On a lift's lead screw, two lock nuts clamp the upper ball bearing, a 6000, through this spacer. Measured from the bearing's upper face along the 10 mm journal, the housing ends at 5 mm, the M10 × 0.75 thread starts at 7 mm and the journal ends at 24 mm. Each nut is 5 mm thick and 16 mm across flats, and a spanner must reach both. The spacer turns with the screw and may touch only the bearing's inner ring, whose shoulder is about 15 mm across. It passes on up to 630 N of thrust besides the nuts' clamping force. The place is dry and at room pressure; 100 a year.

Two limits set the length. Below 7 mm the first nut would run off its thread; above 14 mm the second would overhang the journal's end. At 12 mm both nuts stand clear of the housing, the lower one 7 mm above it, and 2 mm of journal shows beyond them.

An outside of 14 mm keeps the spacer on the inner ring's shoulder. The bore is 10.1 mm, so it slides over the journal with 0.05 mm a side. The section is then 74 mm², and 630 N of thrust adds only 8.5 MPa.

It is turned from brass bar, which cuts cleanly and doesn't rust. What matters is that the two ends are parallel, or the nuts would bend the journal, so both are faced parallel.

CAD program (OpenSCAD, mm):

```openscad
// Bearing spacer.

$fn = 96;

JOURNAL_D = 10;
SLEEVE_D = 14;
SPACER_L = 12;
eps = 0.01;

module sleeve(d, bore, length) {
    difference() {
        cylinder(d = d, h = length);
        translate([0, 0, -eps])
            cylinder(d = bore, h = length + 2 * eps);
    }
}

module screw_spacer() {
    sleeve(SLEEVE_D, JOURNAL_D + 0.1, SPACER_L);
}

screw_spacer();
```
